Inside a robot's closed frame, a tray holds two circuit boards, a fuse holder and a bus bar where a hand can reach them from above. It rests on two ledges that reach 26 mm inward from side walls 286 mm apart, each with M4 threads 13 mm from its wall and 62 mm ahead of and behind the tray's middle; across from the centre line, the 70 × 100 mm boards sit at −74 and 0 mm on M3 screws 62 × 92 mm apart, and the fuse holder at 59 mm and bus bar at 97 mm each have two M4 screws 64 mm apart. The gear weighs under 0.5 kg and sees shocks of 2.2 g; from 74 mm ahead of the tray's middle the battery's socket needs its space, and the yearly need is 200.

Light gear on a 234 mm span between ledges needs little, so the tray is 1.5 mm DC01, laser cut, bent twice and zinc plated. With its own 0.5 kg and 0.5 kg of gear it sags about 0.2 mm, or 0.4 mm in a shock.

It is 282 mm wide, which leaves 2 mm to each wall, and 140 mm long, so it ends 4 mm short of the battery's socket. Both sides turn up 20 mm along the walls.

Everything is screwed from above. Eight 4.2 mm holes take pressed standoffs for the boards, and four of 5.4 mm take self-clinching M4 nuts, so no one has to hold a nut underneath. The four holes over the ledges are 5.3 mm for M4, since the ledges belong to a weldment and may be slightly out of place.

CAD program (CadQuery, mm):

```python
"""Service tray. Its underside lies at z = 0 and +y points ahead; y starts at the robot's middle, 103 mm ahead of the tray's own."""

import cadquery as cq

BOTH = (1, -1)
LOOSE = {3: 4, 4: 5.3, 5: 6.5}  # where a screw meets a weldment
CLINCH = {4: (5.4, 7.9, 2), 5: (6.4, 8.7, 2), 6: (8.7, 11, 4)}  # self-clinching nuts: shank, body, height
STANDOFF_D = 4.2
SKIN = 1.5
SIDE_T = 4
FRAME_X = 147
FRAME_IN_X = FRAME_X - SIDE_T
TRAY_PLAY = 2
SERVICE_Y = -103  # the tray's middle along y
TRAY_L = 140
TRAY_FLANGE = 20
TRAY_SCREW_Y = 62
LEDGE_W = 26
LEDGE_X = FRAME_IN_X - LEDGE_W / 2
BOARD_W = 70
BOARD_L = 100
BOARD_HOLE_IN = 4
CONTROLLER_X = -74
POWER_X = 0
FUSE_X = 59
BUS_X = 97
BLOCK_SCREW_Y = 32


def corner_holes(width, length, x=0, y=0):
    return [(x + sx * (width / 2 - BOARD_HOLE_IN), y + sy * (length / 2 - BOARD_HOLE_IN)) for sx in BOTH for sy in BOTH]


# places from the tray's own middle
standoffs = [p for x in (CONTROLLER_X, POWER_X) for p in corner_holes(BOARD_W, BOARD_L, x)]
nuts = [(x, end * BLOCK_SCREW_Y) for x in (FUSE_X, BUS_X) for end in BOTH]

x = FRAME_IN_X - TRAY_PLAY

# the sheet is bent at an inner radius of its thickness
inside = (
    cq.Workplane("XY", origin=(0, SERVICE_Y, SKIN))
    .box(2 * (x - SKIN), TRAY_L, TRAY_FLANGE - SKIN, centered=(True, True, False))
    .edges("|Y and <Z")
    .fillet(SKIN)
)
tray = (
    cq.Workplane("XY", origin=(0, SERVICE_Y, 0))
    .box(2 * x, TRAY_L, TRAY_FLANGE, centered=(True, True, False))
    .edges("|Y and <Z")
    .fillet(2 * SKIN)
    .cut(inside)
)

holes = cq.Workplane("XY", origin=(0, SERVICE_Y, 0))
tray = (
    tray
    .cut(holes.pushPoints(standoffs).circle(STANDOFF_D / 2).extrude(SKIN))
    .cut(holes.pushPoints(nuts).circle(CLINCH[4][0] / 2).extrude(SKIN))
    .cut(holes.rarray(2 * LEDGE_X, 2 * TRAY_SCREW_Y, 2, 2).circle(LOOSE[4] / 2).extrude(SKIN))
)

result = tray
```
